Design the member that closes the frame of a rail transfer car at each end, below the deck plate. We build 24 a year.

Measure from the car's middle line, the end plane and the deck's underside. Girder webs butt against the member 75 mm inside the end plane, between 640 and 860 to each side. Skirts hang from it, 150 mm below the deck. At each corner a plate stands at 45°; its inner face crosses the end plane 922 mm from the middle line. These plates carry the lifting lugs, up to 28 kN each.

At 320 to each side a buffer post meets the outer face and a strut meets the inner face. Both are 75 wide and 150 high. A blow passes 55 kN from post to strut. The rest of the frame is a welded steel structure.

The blow at each buffer has to cross this member without crushing it. A channel would leave one side open there, so I take hollow section 150 x 75 x 6. Its top and bottom walls carry the 55 kN from one face to the other. Counting only the 75 mm behind the post, that is 55,000 / (2 x 75 x 6) = 61 MPa, which S235 bears.

It is sawn from stock, with no tooling. Both ends are mitred at 45°, so the outer face is 1843 long and the inner face 1993. Each cut lies flat against its corner plate, ready to weld.

The corner plates close the tube. An 8 mm hole in the middle of the inner face lets hot air out during welding.

The part in build123d (millimetres):

```python
"""End band. It lies along z, with the car's middle line at z = 0, the end plane at x = 37.5 and the deck's underside at y = 75."""

from math import sqrt
from build123d import *

WIDTH = 2200
CORNER = 150
BAND_H, BAND_W, BAND_T, BAND_R = 150, 75, 6, 12
CORNER_T = 20
BAND_CUT = CORNER + CORNER_T * sqrt(2)
WELD_VENT = 8
SIDES = (-1, 1)


def hollow_section(width, height, wall, radius):
    with BuildSketch() as section:
        RectangleRounded(width, height, radius)
        RectangleRounded(width - 2 * wall, height - 2 * wall, radius - wall, mode=Mode.SUBTRACT)
    return section.sketch


TUBE_VENT = Location((-BAND_W / 2, 0, 0), (0, -90, 0))
span = WIDTH

half = span / 2 - BAND_CUT
with BuildPart() as tube:
    extrude(hollow_section(BAND_W, BAND_H, BAND_T, BAND_R), half + BAND_W, both=True)
    for s in SIDES:
        split(bisect_by=Plane((BAND_W / 2, 0, s * half), z_dir=(1, 0, s)), keep=Keep.BOTTOM)
    with Locations(TUBE_VENT):
        Hole(WELD_VENT / 2, BAND_T + 1)

result = tube.part
```
